Two packs of 50 sheets, each 25.4 mm long, make the core of a four-pole servo rotor, so 600,000 sheets are needed a year. The core is pressed on a 24.06 mm knurled shaft seat that has one way, 4.1 mm wide and 1.7 deep below a 24 mm circle. Each pack carries four arc magnets of 24.5 mm inner radius, spanning 66 degrees, which must be located while their glue sets. To cancel cogging, the rear pack's magnets stand 15 degrees round from the front pack's. The rotor turns at 4,000 rpm and passes 7.2 N m.

Two packs at different angles seem to call for two sheets. One is enough if its tab stands 7.5 degrees off the magnets' symmetry: turned over, the same sheet puts its magnets 7.5 degrees the other way, and the packs differ by 15. One progressive die then makes all of them, in 0.5 mm M400-50A.

The rim is 49 mm, to fit the magnets. Four nibs, 9.8 mm wide and 1 mm high, stand in the gaps between them, which are about 10.2 mm, so each magnet drops in with little play and can't creep round.

The tab is 4 mm wide and 1.5 high. Should the press fit slip, 7.2 N m puts about 640 N on it. Its rounded tip leaves about 1.05 mm of flat flank against the way, so that is roughly 12 MPa over the whole core, which is little for steel. The way leaves it only 0.05 mm of play a side, so with 0.3 mm fillets right at the bore, the way's sharp edges would cut about 0.16 mm into them. A relief on each side of the tab, 1 mm wide and with its flat floor 0.3 mm above the crown of the 24 mm circle, sets the fillets back: they start about 0.15 mm outside the way's edges. The die cuts it along with the bore, and the shaft needs no chamfer. Four 4 mm holes on a 35 mm circle take the pins on which a pack is stacked and welded.

The model, in build123d:

```python
"""Rotor lamination."""

from build123d import *

SHEET_T = 0.5
POLES = 4
CORE_D, CORE_BORE = 49, 24
SKEW = 15
NIB_W, NIB_H = 9.8, 1  # locates the magnets
TAB_W, TAB_H, TAB_R = 4, 1.5, 0.3  # in the bore, half the step off a north pole: the rear pack is turned over, and that makes the step
RELIEF_W, RELIEF_H = 1, 0.3  # on each side of the tab: keeps the fillets at its root off the edges of the shaft's way
STACKING_CIRCLE, STACKING_HOLE = 35, 4


def rotor_bore():
    with BuildSketch() as bore:
        Circle(CORE_BORE / 2)
        Rectangle(TAB_W + 2 * RELIEF_W, CORE_BORE / 2 + RELIEF_H, align=(Align.CENTER, Align.MIN))
        with Locations((0, CORE_BORE / 2)):
            RectangleRounded(TAB_W, 2 * TAB_H, TAB_R, mode=Mode.SUBTRACT)
        fillet([v for v in bore.vertices() if v.Y > CORE_BORE / 2], TAB_R)
    return bore.sketch


with BuildPart() as sheet:
    with BuildSketch():
        Circle(CORE_D / 2)
        with PolarLocations(CORE_D / 2, POLES, 180 / POLES + SKEW / 2):
            RectangleRounded(2 * NIB_H, NIB_W, NIB_H / 2)
        add(rotor_bore(), mode=Mode.SUBTRACT)
        with PolarLocations(STACKING_CIRCLE / 2, POLES, SKEW / 2):
            Circle(STACKING_HOLE / 2, mode=Mode.SUBTRACT)
    extrude(amount=SHEET_T)

result = sheet.part
```
